Four ultrasonic sensors look level out of a robot's sloping front hatch. Each needs a holder; that makes 800 a year.
- Hatch: aluminium, 3 thick, leaning back 36° from upright. Its opening is cut to suit the holder.
- Sensor: a cylinder 18 across and 29 long. Behind it an M12 × 1 stem, 20 long, takes a nut 6 thick and then a cable socket, which needs 10 of free thread.
- The sensor's axis is level and crosses the hatch's outer face at the datum point. Its front must stand clear of the slope in front of it, or it hears the hatch.
- The joint with the hatch keeps out rain. The holder comes in from behind and must not pull out forwards.
- White, as the hatch; sun and frost.

A level tube through a slope of 36° needs a slanted flange, which a lathe can't make and a mould would have to pay for. Printing in PA12 powder needs no tool; the part is then smoothed and painted.

The sleeve is 26 across, with a bore of 18.4 and a wall of 3.8. It starts 12 ahead of the datum point. At its lower edge the hatch has come forward by 13 × tan 36° = 9.4, so the rim still stands 2.6 proud, and the sensor's face lies 1 inside it.

A floor 4 thick closes the back round the stem. Of the stem's 20, floor and nut use 10 and the socket gets the other 10.

The flange is 2.5 thick, parallel to the hatch, and laps the opening by nearly 4 all round. It lies behind the sheet, takes the adhesive, and can't pass through to the front.

The model, in CadQuery:

```python
"""Sonar holder. A level sleeve whose flange lies behind the sloping hatch; the origin is on the hatch's face."""

from math import cos, radians, sin, tan
import cadquery as cq


def polar(radius, angle):
    return (radius * cos(radians(angle)), radius * sin(radians(angle)))


SLOPE = 36
PANEL_T = 3
SONAR_D, SONAR_HOLDER_D, SONAR_SEAT, SONAR_STEM = 18, 26, (18, 22), (12, 20)  # 10 of the stem stay free for an M12 socket, IEC 61076-2-101


def along_y(d, start, end):
    return cq.Workplane("XZ", origin=(0, start, 0)).circle(d / 2).extrude(start - end)


def sonar_slot(workplane, by=0):
    """Where a level sleeve passes the sloping hatch."""
    shift = PANEL_T * tan(radians(SLOPE)) / 2
    return workplane.center(0, shift).ellipse(
        SONAR_HOLDER_D / 2 + 0.3 + by,
        SONAR_HOLDER_D / 2 / cos(radians(SLOPE)) + shift + 0.1 + by,
    )


hatch = cq.Plane(origin=(0, 0, 0), xDir=(1, 0, 0), normal=(0, *polar(1, 180 - SLOPE)))
flange = sonar_slot(cq.Workplane(hatch).workplane(offset=-PANEL_T - 2.5), 4).extrude(2.5)

holder = (
    along_y(SONAR_HOLDER_D, -12, SONAR_SEAT[1])
    .faces("<Y")
    .edges()
    .fillet(2)
    .union(flange)
    .cut(along_y(SONAR_D + 0.4, -20, SONAR_SEAT[0]))
    .cut(along_y(SONAR_STEM[0] + 0.5, *SONAR_SEAT))
)

result = holder
```
